Design the smaller of two crossed links that keep a laptop key level while it is pressed. The links pivot on each other at their middles; that crossing axis is the datum.

With the key up, this link's lower end is held under a hook 1.6 mm wide with 1.1 mm of height, 3.36 mm to one side and 1.3 mm below the axis. There it must slide and turn. Its upper end, 3.36 mm to the other side and 1.3 mm above, turns in clips under the keycap. The clips take a 1 mm round bar and reach 2.1 mm to each side of the middle.

The larger link has two springy arms, 6.2 mm apart inside and 0.8 mm thick, each with a 1 mm hole on the axis. A rubber dome 3.9 mm across stands in the centre. Pressed, the key leaves 2.2 mm of height for both links. The spring force is about 0.6 N. Assembly must be a push, without tools. 22.6 million a year.

Acetal suits a pivot that runs dry, and at 22.6 million a year the link comes from multi-cavity injection moulds.

The part is a closed ring: two arms 0.8 mm thick joined by a 1 mm round bar at each end. The bars are 7.2 mm apart, since the half length is √(3.36² + 1.3²) = 3.6 mm. Outside it is 6 mm wide, which leaves 0.1 mm on each side within the larger link. Inside, 4.4 mm passes both the dome and the cap's clips.

The arms are 1.1 mm high, half of the 2.2 mm that is left when the key is down. Round the pivot they swell to 2.1 mm, which still fits that height.

Two 0.9 mm pins stand out 0.55 mm and reach 0.45 mm into the larger link's holes. Bevels on their undersides spread its arms as the link is pushed down, and the pins then snap in.

The part in CadQuery (millimetres):

```python
"""Inner link."""

import cadquery as cq

INNER = 3.6
INNER_W = 6
BAR, ARM, ARM_H, HUB = 1, 0.8, 1.1, 2.1


def scissor_link(half, width):
    """A ring of two arms and two round bars"""
    hub = cq.Workplane("XZ").circle(HUB / 2).extrude(width / 2, both=True)
    bars = (
        cq.Workplane("XZ")
        .pushPoints([(half, 0), (-half, 0)])
        .circle(BAR / 2)
        .extrude((width - ARM) / 2, both=True)
    )
    return (
        cq.Workplane("XZ")
        .slot2D(2 * half + ARM_H, ARM_H)
        .extrude(width / 2, both=True)
        .union(hub)
        .cut(cq.Workplane("XY").box(3 * half, width - 2 * ARM, 2 * HUB))
        .union(bars)
    )


link = scissor_link(INNER, INNER_W)
side, tip, r = INNER_W / 2, INNER_W / 2 + 0.55, 0.45
pin = cq.Workplane("XZ", origin=(0, side, 0)).circle(r).extrude(tip - side, both=True)
# bevels under the pins spread the outer link as they go in
bevel = (
    cq.Workplane("YZ")
    .polyline([(side, -r - 0.05), (tip + 0.1, 0.1), (tip + 0.1, -r - 0.05)])
    .close()
    .extrude(r, both=True)
)
pin = pin.cut(bevel)

result = link.union(pin).union(pin.mirror("XZ"))
```
